A pressure sensor on a small drone's circuit board measures height, but gusts from the rotors and stray light disturb it. Something has to shield it and still let slow changes of pressure through. The sensor is 2.5 x 2 mm, stands 0.95 above the board and has its port on top. Straight over it, 5.1 above the board, runs the flat underside of a bar 4.6 mm wide, which belongs to a part that is lowered on after the board is in place. Nothing sticky may touch the port. The drone weighs about 40 g, so the board mustn't be pushed hard. 200,000 drones are built a year.

Open-cell foam does both jobs: its pores slow a gust and block the light, yet air still seeps through to the port. Closed-cell foam would seal it.

The pad is 4.6 x 6 mm, as wide as the bar, and reaches at least 1 mm past the sensor on every side. Between bar and sensor there is 5.1 - 0.95 = 4.15 mm. At 5 mm thick the foam is squeezed by 0.85 over the sensor, so it closes round it, while its border hangs just 0.1 off the board and hardly loads it.

The adhesive goes on the face toward the bar. The pad then arrives with the upper part, and only its dry face meets the port. A plain outline with 1 mm corners can be die cut from self-adhesive sheet.

The model, in build123d:

```python
"""Barometer foam."""

from build123d import *

TIE_W = 4.6
FOAM_CORNER = 1
BAROMETER_FOAM = (TIE_W, 6, 5)


def foam_pad(length, width, thickness):
    with BuildPart() as pad:
        with BuildSketch():
            RectangleRounded(length, width, FOAM_CORNER)
        extrude(amount=thickness)
    return pad.part


result = foam_pad(*BAROMETER_FOAM)
```
